Here is the long piece of a cylinder's rod. It carries 6,020 N, push and pull, for 3 million cycles.

Datum is its front end. A rod end screws in there: M17 x 0.75 to 14 mm, then a bonded pilot, 16.21 mm across, from 17 to 32 mm. Its 19.9 mm collar bears on the tube's face.

At 155 mm the tube bears on an aluminium piston hub, 27 mm across. Inside the hub are 3 mm of plain 22 mm bore, then M22 x 1 to 175 mm.

Outside, the tube runs in a 20 mm plastic bush and a rubbing seal with a lip of about 19 mm; the seal is pushed on from the front. At the very end of travel, with the buffer squeezed flat, the bush comes within 7 mm of the hub, with a 28 mm bore between. Inside, a 15.2 mm screw and its 15.7 mm support need free passage.

The rod must not rust. Both joints are tightened with 20 N m. Yearly need: 1,000.

The screw inside and the bush outside leave a wall of about 2 mm, too thin for a good thread at the piston. So I start from heavier drawn 304 tube and turn it down, true to its 16 mm bore, to 19.96 mm. The running face is ground and polished for the seal.

The piston end stays thick. A 24.6 mm flange, with its cone 6 mm long in all, fits the 7 mm available and gives the joint a shoulder to pull up on. The M22 x 1 thread behind it has a rounded relief of 20.6 mm, which leaves 132 mm², or 46 MPa from the load. The 20 N m stretches this neck too: at a friction of 0.15 by about 5.3 kN, or 40 MPa. Together that is 86 MPa at most, low for 304, and the 40 MPa is steady.

At the front, the socket's relief leaves 83 mm², or 72 MPa before any notch effect. That is the weak spot. A 16.25 mm seat behind it takes the bonded pilot, so the bond shares the pull. Its fatigue life has to be tested.

A 20° cone on the front edge leads the seal over the seam.

CAD program (FreeCAD, mm):

```python
"""Rod tube."""

import FreeCAD as App
import Part
from FreeCAD import Vector
from math import radians, sin, tan

STROKE = 100
OVERTRAVEL = 4  # from each end of the stroke to its buffer; stopping from 0.35 m/s at 20 m/s2 takes 3.1
EXTENSION = 50
FRONT_CAP_L = 30
LEAD_IN = 0.5
RELIEF_R, RELIEF_ANGLE = 0.6, 30  # thread reliefs after DIN 76
SPIGOT_L = 4
BUFFER_L = 4
BUFFER_SINK = 2
BUSH_BORE = 20
ROD_D = BUSH_BORE - 0.04  # f8
TUBE_BORE = 16  # as drawn; the outside is turned true to it
TIP_L = 24
SHOULDER_OUT = 30  # ISO 15552 WH
NECK_L = 6
COLLAR_L = 4
SEAL_LEAD_ANGLE = 20
TUBE_LEAD_L = 0.5
PLUG_D, PLUG_PITCH, PLUG_THREAD_L, PLUG_L = 17, 0.75, 14, 32
SOCKET_BORE = PLUG_D - PLUG_PITCH  # H8
SOCKET_RELIEF_D, SOCKET_RELIEF_L, SOCKET_RAMP_L, SOCKET_EDGE = 17.1, 2, 1.5, 0.2
FLANGE_D, FLANGE_L, FLANGE_CONE_L, CONE_R = 24.6, 3, 3, 2  # bears on the piston's hub
STUB_THREAD_D = 22
STUB_PILOT_L = 3
STUB_L = 20
STUB_D = STUB_THREAD_D - 0.04  # pilot f7, crests 6g
STUB_RELIEF_D, STUB_RELIEF_L, STUB_EDGE = 20.6, 3, 0.7
HUB_L = 5
BUFFER_REACH = SPIGOT_L - BUFFER_SINK + BUFFER_L
PISTON_X = FRONT_CAP_L + BUFFER_REACH + OVERTRAVEL + STROKE - EXTENSION
TIP_X = -(SHOULDER_OUT + EXTENSION + TIP_L)
TUBE_X = TIP_X + TIP_L + NECK_L + COLLAR_L
STUB_AT = PISTON_X - HUB_L - TUBE_X
TUBE_L = STUB_AT + STUB_L
CONE_AT = STUB_AT - FLANGE_L - FLANGE_CONE_L
SOCKET_L = PLUG_L + 1
TUBE_LEAD_D = ROD_D - 2 * TUBE_LEAD_L * tan(radians(SEAL_LEAD_ANGLE))


def half_section(*corners):
    """Half of a round piece's section from (diameter, z) corners; a third number is a chamfer, or if negative a radius.

    The first corner is always sharp.
    """
    points = [Vector(d / 2, 0, z) for d, z, *_ in corners]
    edges = []
    end = points[0]
    for i in range(1, len(points)):
        corner, size = points[i], corners[i][2:]
        if not size:
            edges.append(Part.LineSegment(end, corner).toShape())
            end = corner
            continue
        back = (points[i - 1] - corner).normalize()
        ahead = (points[(i + 1) % len(points)] - corner).normalize()
        if size[0] > 0:
            start, stop = corner + back * size[0], corner + ahead * size[0]
            blend = Part.LineSegment(start, stop)
        else:
            r = -size[0]
            half_angle = back.getAngle(ahead) / 2
            setback = r / tan(half_angle)
            start, stop = corner + back * setback, corner + ahead * setback
            middle = corner + (back + ahead).normalize() * (r / sin(half_angle) - r)
            blend = Part.Arc(start, middle, stop)
        edges += [Part.LineSegment(end, start).toShape(), blend.toShape()]
        end = stop
    edges.append(Part.LineSegment(end, points[0]).toShape())
    return Part.Face(Part.Wire(edges))


def relief_ramp(d, floor_d):
    """The length of the slope from a thread's crests down into its relief."""
    return (d - floor_d) / 2 / tan(radians(RELIEF_ANGLE))


pilot, relief = STUB_AT + STUB_PILOT_L, PLUG_THREAD_L + SOCKET_RELIEF_L
crests = pilot + STUB_RELIEF_L

# running face, flange, pilot, relief and thread
tube = half_section(
    (TUBE_BORE, 0), (TUBE_LEAD_D, 0), (ROD_D, TUBE_LEAD_L), (ROD_D, CONE_AT, -CONE_R), (FLANGE_D, STUB_AT - FLANGE_L),
    (FLANGE_D, STUB_AT), (STUB_D, STUB_AT), (STUB_D, pilot), (STUB_RELIEF_D, pilot, -RELIEF_R),
    (STUB_RELIEF_D, crests - relief_ramp(STUB_D, STUB_RELIEF_D), -RELIEF_R), (STUB_D, crests), (STUB_D, TUBE_L, STUB_EDGE),
    (TUBE_BORE, TUBE_L, LEAD_IN)).revolve(Vector(0, 0, 0), Vector(0, 0, 1), 360)

# socket for the rod end: thread, relief and seat for the pilot
socket = half_section(
    (0, 0), (PLUG_D + 2 * SOCKET_EDGE, 0), (PLUG_D, SOCKET_EDGE), (PLUG_D, PLUG_THREAD_L), (SOCKET_RELIEF_D, PLUG_THREAD_L),
    (SOCKET_RELIEF_D, relief, -RELIEF_R), (SOCKET_BORE, relief + SOCKET_RAMP_L), (SOCKET_BORE, SOCKET_L),
    (TUBE_BORE, SOCKET_L + LEAD_IN), (0, SOCKET_L + LEAD_IN)).revolve(Vector(0, 0, 0), Vector(0, 0, 1), 360)

result = tube.cut(socket)
Part.show(result)
```
